Forty litres of crop spray hang below a drone's centre, and this is the tank for them. Datum: middle of its top face; x across, y to the rear, heights measured down.

- The fuel tank, about 17 kg full, lies on top. Its underside has two round grooves along y at x ±77, 7 mm deep, and about 24 mm wide and 325 mm long before their edges are rounded.
- A 32 mm wide strap along the centreline carries both tanks from below. Round (0, -150) it opens into a ring, 109 mm inside.
- Two 16 mm rubber buffers touch the underside at (±212, -150), 286 mm down. Side stops stand at x ±231.
- The spray pump hangs on the strap under the rear half and needs room there.
- It empties through one 20 mm outlet fitting while flying forward, nose down. Two 16 mm drain fittings are also needed.
- The bought filler neck has a 128 mm weld flange and a 106 mm spigot. It must stand clear behind y 340. Its cap has a one-way valve that lets air in as the tank empties.
- Spray chemicals; 0.05 bar.
- 60 a year.

I start from the outlet. Flying forward tips the liquid to the front, so a round sump 102 mm wide hangs there, 123 mm below the floor. Behind y -60 the floor rises at 40°. That drains the rear and leaves a wedge of free space for the pump.

The body is 460 x 480 x 286 mm, and a nose 160 mm wide reaches back to y 500 to carry the filler neck at y 420. Body, nose and sump together hold about 46 L on level ground, which leaves some air above 40 L.

A hollow shape like this, with a nose and a well, calls for rotational moulding. HDPE resists the chemicals, and the mould is affordable at 60 a year. Walls are 3 mm, and the main edges are rounded by 12 mm.

Two ridges on the top, 6.5 mm high, key into the fuel tank's grooves and stiffen the flat face. The filler's mouth is routed, and the three fitting holes are cut in a jig.

The model, in build123d:

```python
"""Spray tank. Here z runs up, and the top face lies at z 738."""

import math
from collections import namedtuple
from build123d import *

Y = Vector(0, 1, 0)
Z = Vector(0, 0, 1)
SIDES = (1, -1)
TANK_X, TANK_Y, TANK_BOTTOM, TANK_TOP, TANK_R, TANK_WALL = 230, 240, 452, 738, 12, 3
SLOPE_FROM, SLOPE = -60, 40  # the floor rises to the rear
SUMP_Y, SUMP_D, SUMP_BOTTOM, OUTLET_HOLE = -150, 102, 329, 20
SPRAY_NOSE, SPRAY_NECK = (-128, 160, 500, 645, 732), (420, 120, 34, 7)  # x, width, end, underside, top; y, diameter, height, wall
FLOOR_FITTINGS, FITTING_HOLE = (-187, -125), 16
RIB_X, RIB_L, RIB_R, RIB_DEPTH = 77, 300, 14, 7  # against warping; the spray tank's ridges key it to the fuel tank's grooves


def cos(a):
    return math.cos(math.radians(a))


def tan(a):
    return math.tan(math.radians(a))


Bore = namedtuple("Bore", "kind d at along depth through pitch", defaults=(False, 0))


def drilled(d, at, along, depth, through=True):
    return Bore("drill", d, Vector(at), Vector(along), depth, through)


def sunk(d, at, along, depth):
    """A flat-bottomed socket or counterbore."""
    return Bore("flat", d, Vector(at), Vector(along), depth)


def pilot(hole):
    """Diameter and full depth of the drill that goes first."""
    if hole.kind == "tap":
        return hole.d - hole.pitch, hole.depth + 2 * hole.pitch
    return (round(hole.d - 0.25, 1) if hole.d < 13 else round(hole.d) - 0.25, hole.depth + 1) if hole.kind == "ream" else (hole.d, hole.depth)


def cut_holes(holes):
    for hole in holes:
        rod(hole.d, hole.at - hole.along * 3, hole.at + hole.along * hole.depth, Mode.SUBTRACT)
        if not hole.through and hole.kind != "flat":
            d, depth = pilot(hole)
            turned([(0, 0), (d / 2, 0), (d / 2, depth), (0, depth + d / 2 / tan(59))], Plane(hole.at, z_dir=hole.along), Mode.SUBTRACT)


def outline(points):
    """A face through corners (x, y) or (x, y, radius)."""
    corners, edges = [], []
    for k, p in enumerate(points):
        here, r = Vector(*p[:2]), p[2] if len(p) > 2 else 0
        back, on = ((Vector(*points[j % len(points)][:2]) - here).normalized() for j in (k - 1, k + 1))
        half = math.acos(max(-1, min(1, back.dot(on)))) / 2
        reach = r / math.tan(half)
        corners.append((here + back * reach, here + (back + on).normalized() * (r / math.sin(half) - r) if r else None, here + on * reach))
    for (start, middle, end), following in zip(corners, corners[1:] + corners[:1]):
        if middle is not None:
            edges.append(Edge.make_three_point_arc(start, middle, end))
        if (following[0] - end).length > 1e-6:
            edges.append(Edge.make_line(end, following[0]))
    face = Face(Wire(edges))
    return face if face.normal_at().Z > 0 else -face


def prism(face, start, end, plane=Plane.XY, mode=Mode.ADD):
    extrude(plane.offset(start) * face, amount=end - start, dir=plane.z_dir, mode=mode)


def rod(d, a, b, mode=Mode.ADD):
    a, b = Vector(a), Vector(b)
    add(Solid.make_cylinder(d / 2, (b - a).length, Plane(a, z_dir=b - a)), mode=mode)


def turned(profile, plane=Plane.XY, mode=Mode.ADD):
    """Revolves corners (radius, height) about the plane's normal."""
    section = Plane(plane.origin, x_dir=plane.x_dir, z_dir=-plane.y_dir) * outline(profile)
    revolve(section, Axis(plane.origin, plane.z_dir), mode=mode)


ALONG_X = Plane.YZ  # sketch x is y, sketch y is z


def sloped(y):
    """The height of the spray tank's rising floor."""
    return TANK_BOTTOM + (y - SLOPE_FROM) * tan(SLOPE)


def lump(points, xs, r):
    """A side outline drawn across x, with all its edges rounded."""
    with BuildPart() as part:
        prism(outline(points), *xs, ALONG_X)
        fillet(part.edges(), r)
    return part.part


def sump(inset, r=6):
    """A round well, blended into the tank's floor."""
    foot, end, side = TANK_BOTTOM + inset, SUMP_BOTTOM + inset, SUMP_D / 2 - inset
    turned([(0, foot + 1), (side + r + inset, foot + 1), (side + r + inset, foot), (side, foot, r / 2 + inset), (side, end, r - inset), (0, end)], Plane.XY.shift_origin((0, SUMP_Y, 0)))


def ribs(part, height, out, inset, proud=False):
    """Two round-bottomed grooves in a broad level face, or the ridges that fit into them."""
    way = -1 if proud else 1
    r, half = RIB_R + way * inset - 0.5 * proud, RIB_L / 2 - 2 * proud
    for s in SIDES:
        at = Vector(s * RIB_X, 0, height) + out * way * (RIB_R - RIB_DEPTH)
        turned([(0, -half - r), (r, -half - r, r - 1), (r, half + r, r - 1), (0, half + r)], Plane(at, x_dir=out * way, z_dir=Y), Mode.ADD if proud else Mode.SUBTRACT)
    level = height - out.Z * inset
    fillet([e for e in part.edges() if all(abs((e @ t).Z - level) < 1e-3 for t in (0, 0.5, 1)) and abs(e.center().X) < RIB_X + r and abs(e.center().Y) < half + r], 3 + inset if proud else 6 - inset)


def filler(part, nose, r, inset):
    """A nose that grows from the tank's rear, to carry the filler neck."""
    (x, w, end, under, top), i = nose, inset
    add(lump([(0, under + i), (end - i, under + i), (end - i, top - i), (0, top - i)], (x - w / 2 + i, x + w / 2 - i), r - i))
    fillet(part.edges(Select.NEW), 3 + i)


def mouth(nose, neck_sizes):
    return sunk(neck_sizes[1] - 14, (nose[0], neck_sizes[0], nose[4]), -Z, TANK_WALL + 1)


def spray_form(inset):
    """The spray tank's outside, or with inset the room in it."""
    i, lift = inset, inset / cos(SLOPE)
    with BuildPart() as part:
        add(lump([(i - TANK_Y, TANK_BOTTOM + i), (SLOPE_FROM - i * tan(SLOPE / 2), TANK_BOTTOM + i), (TANK_Y - i, sloped(TANK_Y - i) + lift), (TANK_Y - i, TANK_TOP - i), (i - TANK_Y, TANK_TOP - i)], (i - TANK_X, TANK_X - i), TANK_R - i))
        filler(part, SPRAY_NOSE, TANK_R, i)
        sump(i)
        ribs(part, TANK_TOP, Z, i, True)
    return part.part


SPRAY_MOUTH = mouth(SPRAY_NOSE, SPRAY_NECK)
SPRAY_HOLES = [SPRAY_MOUTH, drilled(OUTLET_HOLE, (0, SUMP_Y, SUMP_BOTTOM), Z, TANK_WALL + 1), *(drilled(FITTING_HOLE, (x, SUMP_Y, TANK_BOTTOM), Z, TANK_WALL + 1) for x in FLOOR_FITTINGS)]
form = spray_form
holes = SPRAY_HOLES

with BuildPart() as part:
    add(form(0))
    add(form(TANK_WALL), mode=Mode.SUBTRACT)
    cut_holes(holes)

result = part.part
```
